Two folding legs at the front of an ice fishing stand need a piece to turn against, fixed under an 89 mm wide wooden base whose underside is 15 mm above the ice. From the base's centre line, the legs pivot on M5 screws 31 mm to either side, and 4 mm countersunk wood screws have pilots 12 mm to either side, on the same cross line. Each leg is flat, 20 mm wide and 3 thick, with a rounded end. It swings outwards through 180°, from straight ahead to stowed straight back, and must stop at both ends. It is set by hand against steady friction, wet or frozen. With a fish on, the two leg tips together carry about 15 N. The stand is built 150 times a year, with one such piece in each.

Legs that turn by hand in slush want a face that neither swells nor rusts, so this is acetal, milled in two set-ups. The strip is 28 x 89 mm, as wide as the base, and 7 mm thick where the legs turn.

One central rib makes all four stops. It is 41.8 mm long, so its ends lie 20.9 mm from the centre line. A leg's inner edge, straight ahead or stowed, lies at 31 - 10 = 21 mm. The leg therefore meets the rib after 0.1 mm, and the rib's 28 mm width gives it 14 mm of edge to bear on either way.

The rib stands 3 mm above the leg faces, level with the legs' undersides, and leaves 5 mm to the ice. The wood screws pass through it, where the piece is 10 mm thick, and their heads are sunk. The pivot holes are 5.3 mm, an easy fit on M5.

The model, in build123d:

```python
"""Cleat. Origin: on the face that lies against the base; z runs down. The rib stops the legs straight ahead and stowed."""

from build123d import *

BOARD_W = 89
STRIP_W, STRIP_T, STRIP_CORNER = 28, 7, 2  # width, thickness where the legs turn, corner radius
LEG_STOP_L = 41.8  # the rib between the legs
STRIP_SCREW_Y = 12
LEG_T = 3
LEG_SPACING = 62
LEG_HOLE = 5.3
CLEAR_4 = 4.5
SINK_4 = 8
CLEAT_H = STRIP_T + LEG_T
LOW = (Align.CENTER, Align.CENTER, Align.MIN)

with BuildPart() as cleat:
    with BuildSketch():
        RectangleRounded(STRIP_W, BOARD_W, STRIP_CORNER)
    extrude(amount=STRIP_T)
    Box(STRIP_W, LEG_STOP_L, CLEAT_H, align=LOW)
    with GridLocations(0, LEG_SPACING, 1, 2):
        Hole(LEG_HOLE / 2)
    with Locations((0, 0, CLEAT_H)), GridLocations(0, 2 * STRIP_SCREW_Y, 1, 2):
        CounterSinkHole(CLEAR_4 / 2, SINK_4 / 2, counter_sink_angle=90)

result = cleat.part
```
